The operator of a hanging sheet lifter needs a place to lay the crane's pendant: 100 x 60 mm, about 350 mm long, 2 kg, with its cable leaving from one end.

The tray hangs on the outer side of the steering handle, a level 32 mm tube. Two M6 screws pass sideways through the tube, 90 mm apart. Take the tray's lower front corner on the tube's side as datum, with y along its floor. The floor must fall 7.5° towards the front, so that the pendant rests against that end while the lifter swings. That puts the screws at y 110.6, z 35.9 and y 199.9, z 24.1.

Oil, swarf and water must not collect in it. No sharp corner where a hand reaches in. One per lifter.

A 2 kg load and one straight length call for folded sheet: 1.9 mm DC01, cut and bent from a single blank, then painted. Nothing has to be welded.

The section is a channel 130 mm wide and 62 mm high, 126 mm inside, which leaves 26 mm beside a 100 mm pendant for the screws' nuts and for fingers. It is 325 mm long and open at the upper end, where the last 27 mm of the pendant stand out and its cable leaves. A strap folded in from the outer wall closes the low end. It covers only the upper 40 mm, so dirt can leave through the 20 mm gap between it and the floor.

Seven slots along each lower bend drain the corners. A row of 20 x 10 mm windows runs above them. The two 6.6 mm holes in the inner wall sit at different heights, and that sets the 7.5° slope on a level tube. The outer wall has two more holes. The upper corners at the open end are cut back by 42 x 26 mm.

At the low end three corners lie within a hand's reach: two on the strap's free end, and the upper one of the inner wall beside it. Left square, they would be sharp, so each is rounded to a radius of 5 mm in the blank.

CAD program (FreeCAD, mm):

```python
"""Tray. A channel for the hoist's pendant, with a strap across its low end. The origin is the front lower corner on the handle's side."""

import FreeCAD as App
import Part
from FreeCAD import Vector

CLEAR = {3: 3.4, 4: 4.5, 5: 5.5, 6: 6.6, 8: 9, 10: 11, 12: 13, 16: 17}
T19 = 1.9
T64 = 6.35
LUG_X = 194
HANDLE_D = 32
HANDLE_Z = 570
HANDLE_X = LUG_X + T64 + HANDLE_D / 2
TRAY_W, TRAY_L, TRAY_H, TRAY_BEND, TRAY_CORNER, TRAY_STRAP, TRAY_ROUND = 130, 325, 62, 2, (42, 26), 40, 5
TRAY_Y, TRAY_Z, TRAY_TILT, TRAY_SCREW_Y = -730, 520, 7.5, (-625, -535)
TRAY_WINDOWS, TRAY_WINDOW, TRAY_FIRST, TRAY_STEP, TRAY_WINDOW_Z, TRAY_DRAIN, TRAY_HOLES = 7, (20, 10), 38, 38, 50, 9, (120, 205)


def rounded(inset, radius):
    """A block as long as the channel, inset from its sides and floor, with its two long lower edges rounded."""
    width, length = TRAY_W - 2 * inset, TRAY_L - bend
    block = Part.makeBox(width, length, TRAY_H, Vector(inset, bend, inset))
    edges = [e for e in block.Edges if abs(e.Length - length) < 0.01 and abs(e.CenterOfMass.z - inset) < 0.01]
    return block.makeFillet(radius, edges)


def bored(x, y, z, d, depth):
    """A hole's cylinder along x that ends at the given point."""
    return Part.makeCylinder(d / 2, depth, Vector(x - depth, y, z), Vector(1, 0, 0))


TRAY_AT = App.Placement(Vector(HANDLE_X + HANDLE_D / 2, TRAY_Y, TRAY_Z), App.Rotation(Vector(1, 0, 0), TRAY_TILT))
TRAY_SCREWS = [tuple(round(v, 1) for v in TRAY_AT.inverse().multVec(Vector(0, y, HANDLE_Z)))[1:] for y in TRAY_SCREW_Y]
TRAY_WINDOW_Y = [TRAY_FIRST + TRAY_STEP * k for k in range(TRAY_WINDOWS)]

bend = TRAY_BEND + T19
channel = rounded(0, bend).cut(rounded(T19, TRAY_BEND))

# the strap, folded in from the outer wall
strap_z = TRAY_H - TRAY_STRAP
centre = Vector(TRAY_W - bend, bend, strap_z)
up = Vector(0, 0, 1)
fold = Part.makeCylinder(bend, TRAY_STRAP, centre, up, 90).cut(Part.makeCylinder(TRAY_BEND, TRAY_STRAP, centre, up, 90))
fold.rotate(centre, up, -90)
strap = Part.makeBox(TRAY_W - bend, T19, TRAY_STRAP, Vector(0, 0, strap_z))
tray = channel.multiFuse([fold, strap]).removeSplitter()

corner = Part.makePolygon([
    Vector(0, TRAY_L, TRAY_H - TRAY_CORNER[1]),
    Vector(0, TRAY_L, TRAY_H),
    Vector(0, TRAY_L - TRAY_CORNER[0], TRAY_H),
    Vector(0, TRAY_L, TRAY_H - TRAY_CORNER[1]),
])
cuts = [Part.Face(corner).extrude(Vector(TRAY_W, 0, 0))]
for y in TRAY_WINDOW_Y:
    cuts.append(Part.makeBox(TRAY_W, *TRAY_WINDOW, Vector(0, y - TRAY_WINDOW[0] / 2, TRAY_WINDOW_Z - TRAY_WINDOW[1] / 2)))
    for x in (0, TRAY_W):  # slots through the two bends
        cuts.append(Part.makeBox(2 * TRAY_DRAIN, TRAY_WINDOW[0], 2 * TRAY_DRAIN, Vector(x - TRAY_DRAIN, y - TRAY_WINDOW[0] / 2, -TRAY_DRAIN)))
cuts += [bored(T19, y, z, CLEAR[6], T19) for y, z in TRAY_SCREWS]
cuts += [bored(TRAY_W, y, TRAY_H / 2, CLEAR[6], T19) for y in TRAY_HOLES]
tray = tray.cut(cuts).removeSplitter()

# corners in a hand's reach: two on the strap's free end, one on the inner wall beside it
corners = (Vector(0, T19 / 2, TRAY_H), Vector(0, T19 / 2, strap_z), Vector(T19 / 2, bend, TRAY_H))
tray = tray.makeFillet(TRAY_ROUND, [e for e in tray.Edges if any((e.CenterOfMass - c).Length < 0.01 for c in corners)])

result = tray
Part.show(result)
```
